- Carries pressure tanks in a cabinet and brings them out to the front for filling.
- Datum: the drawer's centre.
- Glue tank: 350 mm across, centred 110 mm toward the front, on four feet with M6 screws at the corners of a 281 mm square.
- Cleaner tank, on one drawer of the two: 180 mm across, centred 175 mm toward the rear, with M6 screws on a 161 mm square.
- A ball slide on each side, with inner faces 358 mm apart. Each takes M5 screws 28 mm above the drawer's underside, 295 mm ahead of the centre and 75 and 290 mm behind it.
- Full load about 560 N, with the slides drawn out 520 mm.
- Pulled by hand from the front. Glue and solvent may spill.
- Both drawers should be the same piece: 400 a year.

Between the slides there are 358 mm, and the tank needs 350. A folded pan in 1.52 mm sheet leaves 355 mm inside, so the tank stands between the side flanges with 2.5 mm to spare each way. Frame tubes beside the tank would not fit there.

The pan is 620 mm long with flanges 55 mm high. The tank's feet stand about 38 mm from the sides, so the load soon reaches the flanges, which work as beams. Even if each flange hung only by its end screws, 585 mm apart, half the load in the middle gives 280 × 585 / 4 = 41 N m. On a section of 1.52 × 55² / 6 = 766 mm³ that is 53 MPa, which DC01 takes.

The floor has holes for M6 clinch nuts under both tanks in every drawer, so one piece serves left and right. A 100 × 22 mm opening in the front flange is the handle. The laser leaves its edges sharp where the fingers pull, so they and the flanges' upper edges are broken by 0.3 mm on both faces before coating. The sheet is laser-cut, folded, welded at the corners and powder-coated.

The folded sheet alone does not hold a spill: each corner has a 4 mm notch through the floor, and in the drawer without a cleaner tank four nuts would stand open. So a piece of 8 mm square steel bar, 20 mm high, stands inside each corner, with its lower edges ground to the bends. It is welded tight to floor and flanges from inside, where no bead meets the slides. All eight nuts get their M6 screws, even where there is no cleaner tank, with sealant on the thread and round the nut's mouth.

The pan then holds a spill up to the handle's lower edge, 15 mm above the floor. That is about 1.8 L round a glue tank, or 1.4 L where the cleaner tank stands behind it. It does not hold a whole tank: anything more runs out through the handle.

CAD program (CadQuery, mm):

```python
"""Drawer."""

import math
import cadquery as cq

SHEET = 1.52
EDGE_BREAK = 0.3  # on cut edges that hands touch
CLEAR = {3: 3.4, 4: 4.5, 5: 5.5, 6: 6.6, 8: 9}
CLINCH_HOLE = {3: 4.2, 4: 5.4, 5: 6.4, 6: 8.7}
DRAWER = (358, 620, 55)
DRAWER_GRIP, DRAWER_SCREW_Y = (100, 22), (-295, 75, 290)
CORNER_BAR = (8, 20)  # square bar and its height; ends above the grip's lower edge and under the slides' screws
RUNNER_Z = 28
TANK_D = 350
TANK_AT = (0, -110)
CLEANER_D = 180
CLEANER_AT = (0, 175)
TANK_FOOT_OUT = 24


def folded(width, length, depth, t):
    """A sheet along y with its two long sides folded up."""
    outer = (
        cq.Workplane("XY")
        .box(width, length, depth, centered=(True, True, False))
        .edges("|Y and <Z")
        .fillet(2 * t)
    )
    inner = (
        cq.Workplane("XY", origin=(0, 0, t))
        .box(width - 2 * t, length, depth, centered=(True, True, False))
        .edges("|Y and <Z")
        .fillet(t)
    )
    return outer.cut(inner)


def pan(width, height, depth, t):
    """A sheet with four flanges folded up, relieved at the corners."""
    sides = folded(width, height - 4 * t, depth, t)
    ends = folded(height, width - 4 * t, depth, t).rotate((0, 0, 0), (0, 0, 1), 90)
    reliefs = cq.Workplane("XY").rarray(width, height, 2, 2).rect(5.2 * t, 5.2 * t).extrude(depth)
    return sides.union(ends).cut(reliefs)


def tank_feet(d, at):
    reach = (d / 2 + TANK_FOOT_OUT) / math.sqrt(2)
    return [(at[0] + x, at[1] + y) for x in (-reach, reach) for y in (-reach, reach)]


TANK_BOLTS = tank_feet(TANK_D, TANK_AT) + tank_feet(CLEANER_D, CLEANER_AT)

width, length, height = DRAWER
side, tall = CORNER_BAR

# welded tight over the corner's notch
bars = (
    cq.Workplane("XY", origin=(0, 0, SHEET))
    .rarray(width - side - 2 * SHEET, length - side - 2 * SHEET, 2, 2)
    .rect(side, side)
    .extrude(tall)
)
# every nut gets a screw with sealant, tank or no tank
bolt_holes = cq.Workplane("XY").pushPoints(TANK_BOLTS).circle(CLINCH_HOLE[6] / 2).extrude(SHEET)
slide_holes = (
    cq.Workplane("YZ")
    .pushPoints([(y, RUNNER_Z) for y in DRAWER_SCREW_Y])
    .circle(CLEAR[5] / 2)
    .extrude(width, both=True)
)
grip = (
    cq.Workplane("XZ")
    .center(0, height / 2)
    .rect(*DRAWER_GRIP)
    .extrude(length)
    .edges("|Y")
    .fillet(8)
)

body = pan(*DRAWER, SHEET).union(bars).cut(bolt_holes).cut(slide_holes).cut(grip)

# the flanges' upper edges, and the grip on both faces
grip_edges = cq.selectors.BoxSelector(
    (-DRAWER_GRIP[0] / 2 - 1, -length / 2 - 1, height / 2 - DRAWER_GRIP[1] / 2 - 1),
    (DRAWER_GRIP[0] / 2 + 1, -length / 2 + SHEET + 1, height / 2 + DRAWER_GRIP[1] / 2 + 1),
)
result = body.faces(">Z").edges().add(body.edges(grip_edges)).chamfer(EDGE_BREAK)
```
